A driverless vehicle has a soft rubber bumper across each end. The bumper must be held along its whole length, yet be quick to replace after damage.

1. Fixed side: a flat steel rail, with M5 threads in one row at ±110, ±380 and ±530 from the middle.
2. Rubber side: a profile 1,142 long and 30 high. Its T-shaped foot is 20.6 wide and 3 thick, on a neck 11.6 wide and 2 long.
3. The rubber's shoulders start 11 in front of the rail.
4. At each end a rubber cap follows directly and needs the space.
5. A touch presses the bumper with about 1.2 kN. People also pull at it.
6. Rain, grit and road salt.
7. 300 a year.

One constant section, 1,142 mm long, with a groove that holds a T-foot: that is an extrusion. Milling the undercut groove would take a long pass for every piece. 6063-T6 extrudes cleanly with thin lips, and resists corrosion well without paint.

The section is a C, 26 mm wide and 11 mm deep, so it stays hidden behind the 30 mm rubber. Its mouth is 12 mm for the 11.6 mm neck, and the groove 21 mm for the 20.6 mm foot. The rubber slides in from one end and is held by two lips, each 2 mm thick, along its full length.

The groove is deeper than the foot needs. Between floor and foot there are 3.5 mm, in which the button heads of the M5 screws lie, 2.75 mm high. Made 1 mm shallower, it would press the heads into the rubber.

Six 5.5 mm holes in the 2.5 mm floor match the rail's threads.

CAD program (OpenSCAD, mm):

```openscad
// Edge carrier. C rail that takes the rubber edge's foot; half its section is listed as (z, u), z up from its middle and u outward from the rail.

$fn = 96;

CLEAR = 5.5;  // clearance hole, M5
WIDTH = 1170;
CAP_L = 14;
CARRIER_SCREWS = [110, 380, 530];
CARRIER_DEPTH = 11;
eps = 0.1;

// A symmetric outline from its right half.
function whole(half) = concat(
    half,
    [for (i = [len(half) - 1 : -1 : 0]) [-half[i][0], half[i][1]]]
);

// Rounds the outer and inner corners alike.
module outline(points, radius) {
    offset(r = radius)
        offset(r = -2 * radius)
            offset(delta = radius)
                polygon(points);
}

half = [[13, 0], [13, CARRIER_DEPTH], [6, CARRIER_DEPTH], [6, 9], [10.5, 9], [10.5, 2.5]];

difference() {
    translate([CAP_L - WIDTH / 2, 0, 0])
        rotate([90, 0, 90])
            linear_extrude(height = WIDTH - 2 * CAP_L)
                outline([for (p = whole(half)) [p[1], p[0]]], 0.5);

    for (x = CARRIER_SCREWS, side = [1, -1])
        translate([side * x, -eps, 0])
            rotate([-90, 0, 0])
                cylinder(d = CLEAR, h = CARRIER_DEPTH + 2 * eps);
}
```
